Cross ties are wanted for the inner section of a lift mast, two a truck, 200 a year. They hold the two rails square when a shifted load tries to rack them. Allow for 3.4 kN·m of bending at each end, in the plane across the truck.

Datum: x from the load axle, forward to the forks; y from the centreline.

- The rails' back flanges have their rear faces at x = 31, |y| = 204 to 282.
- The main chains run vertically behind the rails at y = ±250 and reach forward to x = 1.
- The free lift's sheaves and chains travel up and down in front, within |y| = 127, and reach back to x = 4.
- Fixed parts of the mast stand behind x = -40, and fixed cylinder heads begin at |y| = 270.
- The mast's middle section passes the ties too. Its sheave cheeks reach forward to x = -35 from |y| = 222, and its head to x = 1 from |y| = 232 and to x = 27 from |y| = 268.
- The carriage travels up and down in front, from x = 36 forward.

Nothing limits the height within 100 mm. The fixed parts pass these ties at up to 300 mm/s.

Moving parts on both sides decide the plan shape, and the bending decides the height. I flame cut the tie from 80 mm S355 plate, so the whole outline comes from one cut and the plate's thickness becomes the tie's height.

The middle, within |y| = 134, lies between x = -36 and 0, which leaves 4 mm to the free lift's sheaves and 4 to the fixed parts behind. Beyond the sheaves the tie fills forward to x = 31, 5 mm behind the carriage. At |y| = 228 it steps in to x = 5, so that its ends lie 4 mm ahead of the main chains, and it is welded to the back flanges out to 264, short of the cylinder heads.

The weakest section between the rails is the recess, 36 x 80 mm: 3.4 kN·m / (36 x 80² / 6) = 89 MPa. Inner corners are rounded, up to 10 mm at the recess. The rear corners at |y| = 228 are rounded to 20 mm, which leaves 3.6 mm to the sheave cheeks; square ones would strike them.

The model, in CadQuery:

```python
"""Inner tie."""

import cadquery as cq

RAIL_X = 100
TRACK = 108
FLANGE_T = 15
RAIL_D = TRACK + 2 * FLANGE_T
RAIL_BACK = RAIL_X - RAIL_D / 2
TIE_BACK = -36
TIE_STEP = (5, 228)
TIE_END = 264
TIE_RECESS = (0, 134)
TIE_T = 80


def prism(*corners):
    """A closed outline, extruded; a corner (x, y, r) is rounded."""
    body = cq.Workplane("XY").polyline([c[:2] for c in corners]).close().extrude(TIE_T)
    for c in corners:
        if len(c) > 2:
            corner = cq.selectors.NearestToPointSelector((c[0], c[1], TIE_T / 2))
            body = body.edges("|Z").edges(corner).fillet(c[2])
    return body


def mirrored(*corners):
    """An outline that is symmetric about y = 0, from its half."""
    return [*corners, *((c[0], -c[1], *c[2:]) for c in reversed(corners))]


def inner_tie(*front):
    """Its ends lie on the back flanges, and pass ahead of the main chains."""
    x, y = TIE_STEP
    return prism(*mirrored((TIE_BACK, y, 20), (x, y, 5), (x, TIE_END, 3), (RAIL_BACK, TIE_END), *front))


def recessed_tie():
    """The free lift's chains and sheaves run in its recess."""
    x, y = TIE_RECESS
    return inner_tie((RAIL_BACK, y, 3), (x, y, 10))


# at full lift, one backs the middle section's top rollers and one lies between the carriage's
result = recessed_tie()
```
